A hand-turned deck is locked by a rod that slides into a notched disc. Measure back from the rod's tip when locked.

The notch is 16.5 wide and covers the first 20 mm. A block with a 16.5 bore supports the rod from 25 to 50. It then passes free through 17.5 holes in tubes to 555, and a guide, bore 16.5, from 555 to 585. The guide's rear end has a 6 mm cross slot, 24 deep.

A spring of up to 56 N, 20 inside, pushes a washer whose front face must stay at 125. Pulled back 24, the rod must stop against a tube face at 495. Given a quarter turn at 22, it must rest open on the guide's end. A T-handle with an M8 x 14 stud goes on the rear. The deck loads the tip sideways with 5.3 kN. Outdoors, 100 a year.

The bores call for a 16 mm rod, so I start from bright 42CrMo4 bar, quenched and tempered. The side load acts about 15 mm from the block: 5300 × 15 / 402 mm³ = 198 MPa. That is far below what this steel bears, so the tip won't bend and jam in its notch.

Shoulders would stop the rod from passing the bores. Instead it has three 5 mm cross holes for spring pins, fitted once it is in place. The pin at 122.5 holds the washer. The one at 468.5 meets the tube after 24 mm. The one at 565.5 lies in the guide's slot, and at 22 mm clears its end for the quarter turn.

The rod is 605 long, so 20 mm stands behind the guide for the handle. Its end is tapped M8, 18 deep. Both ends are chamfered 1 mm, and zinc plating keeps it sliding.

The model, in CadQuery:

```python
"""Lock rod. Its tip is x = 0, and it runs toward -x."""

import cadquery as cq

DECK_X = 5
SWIVEL_X = -60
DECK_L = 1600
TUBE = 60
CENTRE_HALF = 230
CROSS_XS = {end: [SWIVEL_X + end * (CENTRE_HALF + TUBE / 2 + k * pitch) for k in range(count)] for end, count, pitch in ((-1, 3, 148), (1, 4, 144))}
NOTCH_R = 180
LOCK_D = 16
LOCK_L = 605
LOCK_TAP = 18
LOCK_TRAVEL = 24
LOCK_GUIDE = (30, 30)
LOCK_REST = 22
LOCK_SPRING = (24, 2, 12, 90, 70)  # outside, wire, coils, free and fitted length: 25 to 56 N
LOCK_TIP, LOCK_SEAT, DECK_REAR = SWIVEL_X - NOTCH_R, CROSS_XS[-1][1] + TUBE / 2, DECK_X - DECK_L / 2
LOCK_PIN_XS = (LOCK_SEAT + LOCK_SPRING[4] + 5.5, DECK_REAR + TUBE + LOCK_TRAVEL + 2.5, DECK_REAR - LOCK_GUIDE[1] + LOCK_REST - 2.5)


rod = cq.Workplane("YZ").circle(LOCK_D / 2).extrude(-LOCK_L).edges("%CIRCLE").chamfer(1)

pins = (
    cq.Workplane("XY")
    .pushPoints([(x - LOCK_TIP, 0) for x in LOCK_PIN_XS])
    .circle(5 / 2)
    .extrude(LOCK_D, both=True)
)
rear = cq.Workplane("YZ", origin=(-LOCK_L, 0, 0))

result = (
    rod.cut(pins)
    .cut(rear.circle(8 / 2).extrude(LOCK_TAP))
    .cut(rear.circle(6.8 / 2).extrude(LOCK_TAP + 4.8))
)
```
